When the top plate of our microscope stage runs fully forward, it uncovers the rear end of a bay with motor leads in it. Close that end against fingers and drips.

Datum: the optical axis, y to the back, and the top face of the middle plate, where the bay is cut. The bay starts at x = 114 and ends at y = 84; on its right a channel for a moving rail begins at x = 143.5 and runs to x = 154.5. Bay and channel are both 3 mm deep, with no wall between them. A pit for the leads, x = 118 to 136, continues back to y = 100. There are M2.5 threads at (117, 107) and (137, 107), and the middle plate ends at y = 117.5.

The top plate's rear edge moves between y = 72.5 and 162.5. Left of x = 110.5 its underside is only 0.5 mm up. From there to x = 143.5 it has a tunnel, 5 mm high under the magnets in it. Wiped with 70% ethanol; 200 a year.

The cover must lie in the tunnel's path, because to the left of it the top plate passes just 0.5 mm above. It therefore runs from x = 112 to 142.5, which leaves 1.5 and 1 mm to the tunnel's sides and 1 mm to the rail's channel.

In y it runs from 72 to 111. The front edge is still 0.5 mm under the top plate at its forward stop, so no gap opens from above there. To the right of the cover the 11 mm channel stays open, and no wider sheet can roof it, as the rail runs there. With no wall beside it, 1 mm of the bay is open too, and a drip that falls there can run along the common floor to the leads. The middle plate's designer is therefore asked to leave a wall between bay and channel, from x = 141.5 to 143.5 and from y = 0 to 84, up to the plate's top face. Once the wall is there, the cover lies 1 mm on it, and the bay's rear end is closed from above and from the side; until then the cover does not close the bay against drips. In front of y = 0 the motor must reach the rail, so a drip in the channel can still get in there, once it has run 72 mm forward. The stage's instructions must therefore have it wiped with a damp cloth, never a dripping one, and with the top plate at mid-travel, where its rear edge stands at y = 117.5 and it roofs bay and channel from end to end. Not further back: the channel runs the whole length of the middle plate, so its front end is then uncovered, up to 45 mm of it at the rear stop, and a drip there can run into the bay as well. A spill while the plate is away from mid-travel, either way, can still get in. The rear part covers the pit and gives the two screws solid metal behind it. The front needs no screw, which would have to stand in the open bay.

Sheet 1 mm thick with 1.4 mm button heads stands 2.4 mm high and passes through the tunnel with 2.6 mm to spare. If a finger presses 10 N on the front edge, 12 mm beyond the bay's end, the stress is about 10 × 12 / (30.5 × 1² / 6) = 24 MPa, far below yield.

It is a flat blank, laser-cut from 5052 and anodised to bear wiping.

The part in build123d (millimetres):

```python
"""Lead cover. Shuts the end of the Y bay, which the top plate leaves.

x and y are the brief's; z = 0 lies 19.5 below the top face of the middle plate, which is at WEB_TOP.
"""

from build123d import *

CLEAR = {2: 2.4, 2.5: 2.9, 3: 3.4, 4: 4.5, 5: 5.5, 6: 6.6}
CUT = Mode.SUBTRACT
WEB_TOP = 19.5
COVER_T = 1
LEAD_SCREWS = [Pos(x, 107, WEB_TOP + COVER_T) for x in (117, 137)]


def block(xs, ys, zs, r=0, at=Pos(), mode=Mode.ADD):
    """A box with rounded upright edges; a side is a range, or a width about 0."""
    (x0, x1), (y0, y1) = (sorted(v) if isinstance(v, tuple) else (-v / 2, v / 2) for v in (xs, ys))
    with BuildSketch(Plane(at * Pos((x0 + x1) / 2, (y0 + y1) / 2, zs[0]))) as plan:
        RectangleRounded(x1 - x0, y1 - y0, r) if r else Rectangle(x1 - x0, y1 - y0)
    extrude(plan.sketch, zs[1] - zs[0], mode=mode)


def rounds(places, d, z0, z1, mode=Mode.ADD):
    with Locations(*[place * Pos(0, 0, (z0 + z1) / 2) for place in places]):
        Cylinder(d / 2, abs(z1 - z0), mode=mode)


def holes(places, d, z0, z1):
    rounds(places, d, z0, z1, CUT)


with BuildPart() as part:
    block((112, 142.5), (72, 111), (WEB_TOP, WEB_TOP + COVER_T), 2)  # its right edge will lie 1 on the wall asked for between bay and channel
    holes(LEAD_SCREWS, CLEAR[2.5], 0, -COVER_T)

result = part.part
```
